Please draw the link that sits between the first and second curl hinges of our toy octopus's arm. It has to fold sideways at both ends, 96° toward +y and 97° the other way, and let a 2 mm elastic cord through that does the curling. Datum: arm centreline, x = 0 at the inner hinge. Both hinge pins are upright, 1.5 mm thick and knurled: the inner at y = -4.1, the outer at x = 26, y = -3.3. The inner neighbour offers an eye 4.6 wide with a radius of 1.75 and a free hole; the outer one a fork 4.2 wide with cheeks of the same radius. The cord should run 3.3 from the outer pin, so that all hinges get a like share of the pull. The arm's outside is a chamfered square, 11.7 mm at the inner pin and 10.1 at the outer. A child may tug with 70 N. Eight per toy, 800,000 a year.

Both hinges are upright, so one slide can form both pin holes. Two mould halves that open across the arm form the outside, and a slide from each end forms the notches, the fork's gap and the cord's channel, which runs lengthwise. Polypropylene is cheap, tough and slippery enough to turn on a steel pin.

The pins sit at the back of the arm, so each notch can open across nearly its full width. Each end is cut back by 48°, half of the 96° fold, and the notch faces are the stops. At the root is a fork with a 4.8 mm gap, its pin hole 1.4 mm to grip the knurl and blind on top, so the pin can't push through. At the outer end is a closed eye, 4 mm wide with a 1.7 mm hole: 4 × (3.5 − 1.7) = 7.2 mm², so 70 N gives 10 MPa.

The cord's channel is wide at both mouths, so the cord can bend in the notches, and narrows at x = 8 to a 2.5 mm guide that sets the 3.3 mm lever. A fine line runs round the outside near mid length.

The model, in FreeCAD:

```python
"""Second link."""

import math
import FreeCAD as App
import Part
from FreeCAD import Vector

DRAFT = 0.7  # degrees: of a wall
PLAY = 0.2  # across a moulded running fit
LEAD_IN = 0.3  # chamfer on bores, pegs and shafts
KNURL_PRESS = 0.1
LINK_L = [26.5, 29, 26, 26, 25.5, 24.5]  # hinge to hinge
ARM_ROOT, ARM_TIP = 15, 5.6  # across the flats
CORNER = 0.18  # chamfer, as a part of the width
SEAM_AT, SEAM_W, SEAM_DEPTH = [None, 17, 14.5, 14.5, 13.5, None], 0.7, 0.2  # the line round each middle link
NOTCH = [86, 96, 96, 96, 96]  # degrees: the lift notch on top, then the four curl notches
KNUCKLE = [2.4, 1.75, 1.75, 1.75, 1.75]
TONGUE_W, KNUCKLE_GAP = [6.4, 4.6, 4, 3.4, 2.8], 0.25  # the smallest eye bears 14 MPa under a pull of 70 N
HINGE_PIN_D, HINGE_PIN_L, PIN_COVER = 1.5, [10, 8, 8, 6, 6], 0.85  # knurled, in holes that are blind on top
MOUTH_W, MOUTH_ROOF = [6, 5.2, 4.6, 3.8, 3.2], [3.9, 3.4, 3.1, 3.1, 3.1]  # the channel in each notch; its roof from the arm's middle
GUIDE_AT, GUIDE, FLARE = [17.4, 21, 8, 13, 13, 20], 2.5, 0.25  # each channel narrows to a guide for the tendon
LEVER = 3.3  # the guides from the next curl hinge


def tan(degrees):
    return math.tan(math.radians(degrees))


def polar(radius, degrees):
    return Vector(radius * math.cos(math.radians(degrees)), radius * math.sin(math.radians(degrees)), 0)


def pin(d, low, high):
    """A journal, seat or pin hole along z, without draft."""
    return Part.makeCylinder(d / 2, high - low, Vector(0, 0, low))


def rib(length, width, foot, tip):
    """A cored slot along x: length (in z) by width (in y) at its tip; toward its foot it is larger by the draft."""
    ends = []
    for x, run in ((foot, 2 * abs(tip - foot)), (tip, 0)):
        y, z = (width + run * tan(DRAFT)) / 2, (length + run * tan(DRAFT)) / 2
        ends.append(Part.makePolygon([Vector(x, -y, -z), Vector(x, y, -z), Vector(x, y, z), Vector(x, -y, z), Vector(x, -y, -z)]))
    return Part.makeLoft(ends, True, True)


CUT = 30  # how far a notch's outline reaches past the link


def width(n, x=0):
    """Across the flats of link n, x beyond its root."""
    return ARM_ROOT + (ARM_TIP - ARM_ROOT) * (sum(LINK_L[:n]) + x) / sum(LINK_L)


def hinge(j, x=0):
    """The middle of curl hinge j, from link j to link j + 1: its axis is along z and its notch opens toward y."""
    return Vector(x, KNUCKLE[j] - width(j + 1) / 2, 0)


def arm_section(n, x, less=0):
    """A chamfered square."""
    half = width(n, x) / 2 - less
    flat = half * (1 - 2 * CORNER)
    corners = [(half, -flat), (half, flat), (flat, half), (-flat, half), (-half, flat), (-half, -flat), (-flat, -half), (flat, -half)]
    return Part.makePolygon([Vector(x, y, z) for y, z in corners + corners[:1]])


def root_notch(n):
    """Half a notch at the root of link n. It leaves a fork of two round cheeks."""
    j, r = n - 1, KNUCKLE[n - 1]
    slope = tan(NOTCH[j] / 2)
    top = Vector(0, r, 0)
    heel = Vector(-0.3 * r, -r * math.sqrt(1 - 0.3 ** 2), 0)
    lines = Part.makePolygon([top, Vector(r * slope, r, 0), polar(CUT, 90 - NOTCH[j] / 2), Vector(-CUT, CUT, 0),
                              Vector(-CUT, -CUT, 0), Vector(-0.3 * r, -CUT, 0), heel])
    cheek = Part.Arc(heel, Vector(-r, 0, 0), top).toShape()
    notch = Part.Face(Part.Wire(lines.Edges + [cheek])).extrude(Vector(0, 0, 2 * CUT))
    notch.translate(Vector(0, 0, -CUT))
    notch = notch.fuse(rib(TONGUE_W[j] + PLAY, CUT, -2 * r, r + KNUCKLE_GAP))
    return notch.translated(hinge(j))


def end_notch(n):
    """Half a notch at the outer end of link n, with room for the next link's cheeks."""
    gap = KNUCKLE[n] + KNUCKLE_GAP
    corner = Vector(-gap, gap / tan(NOTCH[n] / 2), 0)
    outline = Part.makePolygon([corner, Vector(-gap, -CUT, 0), Vector(CUT, -CUT, 0), Vector(CUT, CUT, 0),
                                polar(CUT, 90 + NOTCH[n] / 2), corner])
    notch = Part.Face(outline).extrude(Vector(0, 0, 2 * CUT))
    return notch.translated(hinge(n, LINK_L[n]) - Vector(0, 0, CUT))


def tongue(n):
    """The closed eye at the outer end of link n."""
    r, root = KNUCKLE[n], -KNUCKLE[n] - 2 * KNUCKLE_GAP
    low = -TONGUE_W[n]
    lines = Part.makePolygon([Vector(0, r, low), Vector(root, r, low), Vector(root, -r, low), Vector(0, -r, low)])
    arc = Part.Arc(Vector(0, -r, low), Vector(r, 0, low), Vector(0, r, low)).toShape()
    eye = Part.Face(Part.Wire(lines.Edges + [arc])).extrude(Vector(0, 0, 2 * TONGUE_W[n]))
    # drafted, with a lead-in for the fork
    half, slim = TONGUE_W[n] / 2, (r - root) * tan(DRAFT)
    side = [(root, half), (r - 0.5, half - slim), (r + 0.1, half - slim - LEAD_IN)]
    plan = [Vector(x, -2 * r, -z) for x, z in side] + [Vector(x, -2 * r, z) for x, z in side[::-1]]
    wedge = Part.Face(Part.makePolygon(plan + plan[:1])).extrude(Vector(0, 4 * r, 0))
    return eye.common(wedge).translated(hinge(n, LINK_L[n]))


def pin_top(j):
    """Where hinge j's pin ends, along its axis."""
    return min(HINGE_PIN_L[j] / 2, width(j + 1) / 2 - PIN_COVER)


def pin_holes(n):
    """The pin is tight in the cheeks at the link's root, and free in the eye at its end."""
    tight = pin(HINGE_PIN_D - KNURL_PRESS, -ARM_ROOT, pin_top(n - 1)).translated(hinge(n - 1))
    free = pin(HINGE_PIN_D + PLAY, -ARM_ROOT, TONGUE_W[n] / 2).translated(hinge(n, LINK_L[n]))
    return [tight, free]


def mouth(j):
    """The channel in notch j: its spans in y and z."""
    floor = 2 * KNUCKLE[j] - width(j + 1) / 2 + 0.05
    return (floor, MOUTH_ROOF[j]), (-MOUTH_W[j] / 2, MOUTH_W[j] / 2)


def guide(n):
    """Likewise the guide: a slot that holds the tendon toward the curl hinges."""
    y = hinge(n).y + LEVER
    across = MOUTH_W[n] / 2 - FLARE
    return (y - GUIDE / 2, y + GUIDE / 2), (-across, across)


def rounded_section(x, ys, zs, r=0.8):
    """A rounded rectangle across the arm."""
    centres = [(ys[1] - r, zs[1] - r), (ys[0] + r, zs[1] - r), (ys[0] + r, zs[0] + r), (ys[1] - r, zs[0] + r)]
    corners = []
    for i, (y, z) in enumerate(centres):
        turns = [polar(r, 90 * i + turn) for turn in (0, 45, 90)]
        corners.append([Vector(x, y + p.x, z + p.y) for p in turns])
    edges = []
    for i, corner in enumerate(corners):
        edges.append(Part.Arc(*corner).toShape())
        edges.append(Part.LineSegment(corner[2], corners[(i + 1) % 4][0]).toShape())
    return Part.Wire(edges)


def passage(*stations):
    """A way through rounded rectangles; each station is x and the spans in y and z."""
    return Part.makeLoft([rounded_section(x, ys, zs) for x, (ys, zs) in stations], True, True)


def inlet(n):
    """The channel from the root of link n to its guide."""
    return passage((0, mouth(n - 1)), (GUIDE_AT[n], guide(n)))


def outlet(n):
    """The channel from the guide of link n to its outer end."""
    return passage((GUIDE_AT[n], guide(n)), (LINK_L[n], mouth(n)))


def arm_link(n):
    stations = [
        (-KNUCKLE[n - 1] - 1, 0),
        (SEAM_AT[n] - SEAM_W / 2, 0),
        (SEAM_AT[n], SEAM_DEPTH),
        (SEAM_AT[n] + SEAM_W / 2, 0),
        (LINK_L[n], 0),
    ]
    link = Part.makeLoft([arm_section(n, x, less) for x, less in stations], True, True)
    link = link.cut(end_notch(n))
    link = link.fuse(tongue(n))
    for room in [outlet(n), root_notch(n), inlet(n)] + pin_holes(n):
        link = link.cut(room)
    return link.removeSplitter()


result = arm_link(2)
Part.show(result)
```
